Each end of a small ball bearing is closed by a stationary cover that keeps out coarse grit and carries a rubber lip. Distances are from the ball plane. In the outer ring the cover meets a shoulder of 33.2 mm bore at 4.6 mm, then a groove 36 mm in diameter up to 5.6 mm, then a ledge of 35.2 mm bore out to the ring's face at 6.0 mm, which nothing may pass. The inner ring turns inside it with a 23.8 mm land. The rubber is bonded to the cover's inner side at 5.5 mm, from 24.6 to 28.6 mm diameter. A cage 31 mm across can float out to 4.5 mm. Lip drag tries to turn the cover with about 20 N mm. It meets dust and splashed water, and 400,000 are needed a year, two per bearing.

A thin stepped washer does this, pressed from 0.3 mm DC01 strip, which is soft enough to roll at the rim. Zinc plating protects it from splashes.

The rim must pass the 35.2 mm ledge and then be held behind it. So it is rolled over only after fitting: it lies on the shoulder at 4.6 mm, bulges out to 36 mm and folds back to a free edge at 31.8 mm diameter. It then fills the 1 mm groove and sits 0.4 mm behind the ledge all round, which holds the plate in and grips it against turning.

Between 31.2 and 30 mm diameter the plate steps outward, so that its middle has its inner face at 5.5 mm. That makes room for the rubber in front of the cage. The outer face is at 5.8 mm, 0.2 mm below the ring's face.

The hole is 24.6 mm and leaves a 0.4 mm gap round the turning land.

The model, in CadQuery:

```python
"""Seal plate. As fitted: the rim is rolled over and fills the outer ring's groove."""

import math

import cadquery as cq

SEAT_D, SEAT_Z, SEAT_W = 36, 4.6, 1  # groove for the seal's rim
SHEET, BEND_R = 0.3, 0.8
PLATE_HOLE = 24.6
PLATE_Z = 5.5  # back of the raised middle
STEP_TOP_D, STEP_FOOT_D = 30, 31.2
RIM_D = 31.8  # free edge of the rolled rim

fold = (SEAT_D - SEAT_W) / 2
top, foot = STEP_TOP_D / 2, STEP_FOOT_D / 2
slope = math.atan2(PLATE_Z - SEAT_Z, foot - top)
bend = BEND_R * math.tan(slope / 2)  # from a bend's corner to its tangent points
dx, dz = bend * math.cos(slope), bend * math.sin(slope)
nx, nz = SHEET * math.sin(slope), SHEET * math.cos(slope)  # across the sheet on the step

plate = (
    cq.Workplane("XZ")
    # the side toward the balls, which becomes the outside of the rolled rim
    .moveTo(PLATE_HOLE / 2, PLATE_Z)
    .lineTo(top - bend, PLATE_Z)
    .tangentArcPoint((top + dx, PLATE_Z - dz), relative=False)
    .lineTo(foot - dx, SEAT_Z + dz)
    .tangentArcPoint((foot + bend, SEAT_Z), relative=False)
    .lineTo(fold, SEAT_Z)
    .tangentArcPoint((fold, SEAT_Z + SEAT_W), relative=False)
    .lineTo(RIM_D / 2, SEAT_Z + SEAT_W)
    # and back along the sheet's other side
    .lineTo(RIM_D / 2, SEAT_Z + SEAT_W - SHEET)
    .lineTo(fold, SEAT_Z + SEAT_W - SHEET)
    .tangentArcPoint((fold, SEAT_Z + SHEET), relative=False)
    .lineTo(foot + bend, SEAT_Z + SHEET)
    .tangentArcPoint((foot - dx + nx, SEAT_Z + dz + nz), relative=False)
    .lineTo(top + dx + nx, PLATE_Z - dz + nz)
    .tangentArcPoint((top - bend, PLATE_Z + SHEET), relative=False)
    .lineTo(PLATE_HOLE / 2, PLATE_Z + SHEET)
    .close()
    .revolve(360, (0, 0, 0), (0, 1, 0))
)

result = plate
```
